- Forms the rail along one rear edge of a toy robot's hull. Leads run between it and the controller, and it also has to guard the hull's rear end.
- Datum: the hole at the corner of the rail; distances run forward and down.
- Stands on two sockets, bore 3.8 mm and 3.2 mm deep, with mouths 4.4 mm below the datum, 32 and 57.6 mm forward.
- Carries a cover strip, 3.4 mm thick, with eleven 3.8 mm holes on 6.4 mm pitch from the datum forward. Its underside is 4.4 mm above the datum.
- The guard must reach at least 25 mm down. It passes behind a shelf whose pegs end 5.3 mm forward of the datum, between 8.6 and 15 mm down.
- Other blocks have 3.8 mm holes on the same pitch and are 6.4 mm thick.
- A child may lift by it: 4.2 N upward between the sockets.
- Needed: 40,000 a year.

An L-shaped block does rail and guard in one piece. Eleven holes match the strip's in pitch; the sixth is 5.4 mm wide, too wide to grip a peg. Four more go down the leg, which ends 30 mm below the datum. The leg is 8.8 mm wide, so its front edge is 4.4 mm forward and clears the shelf's pegs by 0.9 mm. The leg's one forward peg sits 25.6 mm down, well below the shelf.

Six pegs along the top hold the strip. Pegs below the long arm start at the fourth hole, clear of the leg, and two of them enter the sockets. A lift of 4.2 N puts about 2 N on each; I expect a grip near 4 N, to be tested.

The piece is ABS, moulded flat and parted in the middle of its 6.4 mm thickness. All pegs then lie on the parting and none needs a slide. The front end of the long arm has no peg, so the gate goes there. Rim and web are 1.2 and 1.6 mm.

The model, in CadQuery:

```python
"""Block 90. Eleven holes along -x and four more down -y, the corner hole at the origin."""

import cadquery as cq

PITCH = 6.4
THICK = 6.4
EDGE = 4.4  # from the last hole to the edge
HOLE, RING = 3.8, 5.8
BIG_HOLE, BIG_RING = 5.4, 7.4
RIM = 1.2
WEB = 1.6
PEG_L, PEG_TIP_R, PEG_BEAD_W, PEG_ROOT_L, SLOT = 3.1, 0.7, 0.4, 0.5, 0.9
PEG, PEG_WAIST, PEG_ROOT = HOLE + 0.07, 3.5, HOLE + 0.02  # a peg's bead grips, its waist lets the halves spring, its snug root holds it square
PEG_LAND = 1.5  # the root is a diamond pin: snug only on two lands of this width, and cut back to the waist toward the other pegs
DRAFT = 1
PLAY = 0.1


def peg():
    """A split peg along +z with a bead behind its round tip, its root sunk into what carries it. Its lands lie at the ends of its slot, across its row."""
    bead = PEG_L - PEG_TIP_R - PEG_BEAD_W
    body = (
        cq.Workplane("XZ")
        .moveTo(0, -0.3)
        .lineTo(PEG_ROOT / 2, -0.3)
        .lineTo(PEG_ROOT / 2, PEG_ROOT_L)
        .lineTo(PEG_WAIST / 2, PEG_ROOT_L + 0.2)
        .lineTo(PEG_WAIST / 2, bead - 0.3)
        .lineTo(PEG / 2, bead)
        .lineTo(PEG / 2, PEG_L - PEG_TIP_R)
        .tangentArcPoint((-PEG_TIP_R, PEG_TIP_R))
        .lineTo(0, PEG_L)
        .close()
        .revolve(360, (0, 0), (0, 1))
    )
    diamond = (
        cq.Workplane("XY", origin=(0, 0, PEG_L / 2))
        .circle(PEG)
        .circle(PEG_WAIST / 2)
        .extrude(-2 * PEG_L)
        .cut(cq.Workplane("XY").box(3 * PEG, PEG_LAND, 4 * PEG_L))
    )
    slot = cq.Workplane("XY", origin=(0, 0, PLAY)).box(2 * PEG, SLOT, PEG_L, centered=(True, True, False))
    return body.cut(diamond).cut(slot)


def on_edge(x, y, heading):
    """Where a peg stands on a block's edge, its slot through the block's thickness."""
    return cq.Location((x, y, 0), (0, 0, 1), heading) * cq.Location((0, 0, 0), (0, 1, 0), 90)


def block(outline, holes, pegs, big):
    small = [h for h in holes if h not in big]
    part = cq.Workplane("XY").polyline(outline).close().extrude(THICK / 2, taper=DRAFT).mirror("XY", union=True)

    pockets = (
        cq.Workplane("XY", origin=(0, 0, WEB / 2))
        .polyline(outline)
        .close()
        .offset2D(-RIM, "intersection")
        .extrude(THICK)
        .cut(cq.Workplane("XY").pushPoints(small).circle(RING / 2).extrude(2 * THICK))
        .cut(cq.Workplane("XY").pushPoints(big).circle(BIG_RING / 2).extrude(2 * THICK))
    )
    part = part.cut(pockets).cut(pockets.mirror("XY"))

    for places, diameter in ((small, HOLE), (big, BIG_HOLE)):
        part = part.faces(">Z").workplane(origin=(0, 0, 0)).pushPoints(places).hole(diameter)

    pin = peg().val()
    for p in pegs:
        part = part.union(cq.Workplane(obj=pin.moved(on_edge(*p))))
    return part


end, foot = -10 * PITCH - EDGE, -4 * PITCH - EDGE
outline = [(EDGE, EDGE), (end, EDGE), (end, -EDGE), (-EDGE, -EDGE), (-EDGE, foot), (EDGE, foot)]
pegs = [(-k * PITCH, EDGE, 90) for k in range(0, 11, 2)] + [(-k * PITCH, -EDGE, -90) for k in range(3, 11, 2)]
pegs += [(EDGE, -k * PITCH, 0) for k in (1, 3)] + [(-EDGE, -4 * PITCH, 180), (0, foot, -90)]
holes = [(-k * PITCH, 0) for k in range(11)] + [(0, -k * PITCH) for k in range(1, 5)]

result = block(outline, holes, pegs, big=[(-5 * PITCH, 0)])
```
